- Job: lower half of the closed, load-bearing hull of a six-rotor drone.
- Datum: the hull's vertical axis; z = 0 is the plane of the arms, y points to the tail.
- Upper half: meets this one at z = 0, where the body is 360 mm across.
- Arm sockets: six, every 60° from +x. Each has a 45.3 mm sleeve reaching 22 mm into a stub that ends 316 mm from the axis, and a 48 mm flange outside. Four M3 screws at 90°, at radius 302, hold it; two lie on z = 0.
- Below: a flat plate seats at z = -46.
- Leg bolts, M4: (±84, ±63) and (±60.2, ±59.9).
- Cable grommet for a 13 mm hole: (0, -51). Aerial studs, M6: (±30, 105).
- Load: 70 N up at 800 mm radius on any arm.
- Outdoors, in rain; dents must show.
- 120 a year.

The shell must carry an arm's bending, keep rain out and show a dent. Sheet aluminium does all three, and 5052 both forms and welds well. It is pressed from 1.2 mm sheet and welded to the upper half.

Everything opens upward. The flat belly turns up through a 46 mm radius, and each half-round stub stands vertical at the seam, so one press direction forms it all.

The worst bending on a plain stub comes just inboard of the socket's sleeve: 70 N × 506 mm = 35 N m. The joined 48 mm tube has a section modulus of 2,014 mm³, so the stress is 18 MPa. Towards the body the stub grows to 70 mm and blends in at 22 mm radius, which spreads the load into the thin skin.

The holes for legs, aerials and grommet are drilled in a jig after pressing. Only the socket screw under each stub has its hole drilled with them. Two more screws of each socket lie on the seam. Half-holes cut for them before welding would have their rims burnt back by the bead, which would run into them. So this shell's edge is whole, and the twelve 3.4 mm holes are drilled through the seam once it is welded and dressed. The upper half's designer is asked to leave out the twelve matching half-holes in that edge.

CAD program (build123d, mm):

```python
"""Belly shell."""

import math
from functools import cache
from build123d import *

ARM_ANGLES = (240, 300, 0, 60, 120, 180)  # rotors 1 to 6; the first two arms are red
CLEAR = {2: 2.2, 3: 3.4, 4: 4.5}  # clearance holes by thread
GLUE = 0.15  # bond line
WALL = 1.2
ROOT_GAP = 0.15  # of the weld between the halves
HULL_R, BELLY_Z, RIM_Z = 180, -46, 50
SHOULDER_R = 62.5  # sweep of the upper flank
RIM_R = 151.5
RIM_STEP = 1.5
STUB_ROOT_D, STUB_D, STUB_BLEND = 70, 48, 22
STUB_TAPER, STUB_END = (225, 298), 316
GROMMET_AT = (0, -51)
GROMMET_D = 13
DIPOLE_AT = (30, 105)
DIPOLE_HOLE = 6.4
POST_AT = (84, 63)
SOCKET_SCREW = -14
LEG_SPLAY = 7.5
LEG_BOLTS = (10, 34)  # from the leg's inner end; the outer bolt screws into a tray post


def polar(r, degrees):
    return r * math.cos(math.radians(degrees)), r * math.sin(math.radians(degrees))


def quartered(x, y):
    """A point and its three mirror images."""
    return [(x, y), (-x, y), (-x, -y), (x, -y)]


def cross_planes(z, d):
    """Four faces round a cylinder of diameter d along Z, each looking outward."""
    return [Plane(origin=(*polar(d / 2, a), z), x_dir=(0, 0, 1), z_dir=(*polar(1, a), 0)) for a in (0, 90, 180, 270)]


OUTWARD = Rot(0, 90, 0)  # lays a turned piece's Z along its arm
FLANK_CENTRE = HULL_R - SHOULDER_R
INNER_BOLT_AT = tuple(Vector(POST_AT) - Vector(polar(LEG_BOLTS[1] - LEG_BOLTS[0], LEG_SPLAY)))[:2]
LEG_BOLT_PLACES = quartered(*INNER_BOLT_AT) + quartered(*POST_AT)
DIPOLE_PLACES = [(-DIPOLE_AT[0], DIPOLE_AT[1]), DIPOLE_AT]
STUB_SCREW_PLANES = [Plane(Rot(0, 0, a) * Pos(STUB_END, 0, 0) * OUTWARD * p.location) for a in ARM_ANGLES for p in cross_planes(SOCKET_SCREW, STUB_D)[::2]]  # below and above; the two on the seam are drilled after welding


@cache
def hull_form(inset, end):
    """The skin of body and stubs, or the room inside a wall of that thickness."""
    flank, step_z = SHOULDER_R - inset, RIM_Z - RIM_STEP - inset
    rim_r, bilge = RIM_R - 0.4 * inset, HULL_R + BELLY_Z
    root, tip = STUB_ROOT_D / 2, STUB_D / 2
    run, drop = (STUB_TAPER[1] - STUB_TAPER[0]) / 2, (root - tip) / 2
    sweep_r = (run**2 + drop**2) / (2 * drop)
    turn = math.degrees(math.asin(run / sweep_r))
    with BuildPart() as stub:
        with BuildSketch(Plane.XZ):
            with BuildLine():
                bulge = CenterArc((STUB_TAPER[0], sweep_r - root), sweep_r - inset, -90, turn)
                waist = CenterArc((STUB_TAPER[1], -sweep_r - tip), sweep_r + inset, 90, turn)
                Polyline(waist @ 0, (end, inset - tip), (end, 0), (bilge, 0), (bilge, inset - root), bulge @ 0)
            make_face()
        revolve(axis=Axis.X)
    with BuildPart() as form:
        with BuildSketch(Plane(origin=(0, 0, 0), x_dir=(*polar(1, 30), 0), z_dir=(*polar(1, -60), 0))):
            with BuildLine():
                lower = CenterArc((bilge, 0), -BELLY_Z - inset, -90, 90)
                upper = CenterArc((FLANK_CENTRE, 0), flank, 0, math.degrees(math.asin(step_z / flank)))
                Polyline(upper @ 1, (rim_r + RIM_STEP, step_z), (rim_r, RIM_Z - inset), (0, RIM_Z - inset), (0, BELLY_Z + inset), lower @ 0)
            make_face()
        revolve(axis=Axis.Z)
        with PolarLocations(0, len(ARM_ANGLES)):
            add(stub.part)
        fillet([e for e in form.edges() if e.geom_type == GeomType.BSPLINE], STUB_BLEND + inset)
    return form.part


@cache
def hull_skin():
    """Both halves, welded along the plane of the arms and dressed flush, with the holes for the sockets' screws off the seam."""
    with BuildPart() as skin:
        add(hull_form(0, STUB_END - GLUE))
        add(hull_form(WALL, STUB_END + 1), mode=Mode.SUBTRACT)
        with Locations(*STUB_SCREW_PLANES):
            Cylinder(CLEAR[3] / 2, 3 * WALL, mode=Mode.SUBTRACT)
    return skin.part


BELLY_HOLES = [(GROMMET_AT, GROMMET_D), *[(at, DIPOLE_HOLE) for at in DIPOLE_PLACES], *[(at, CLEAR[4]) for at in LEG_BOLT_PLACES]]


@cache
def make_belly_shell():
    """The lower half."""
    with BuildPart() as shell:
        add(hull_skin())
        split(bisect_by=Plane.XY.offset(-ROOT_GAP / 2), keep=Keep.BOTTOM)
        for at, d in BELLY_HOLES:
            with Locations((*at, BELLY_Z)):
                Cylinder(d / 2, 3 * WALL, mode=Mode.SUBTRACT)
    return shell.part


result = make_belly_shell()
```
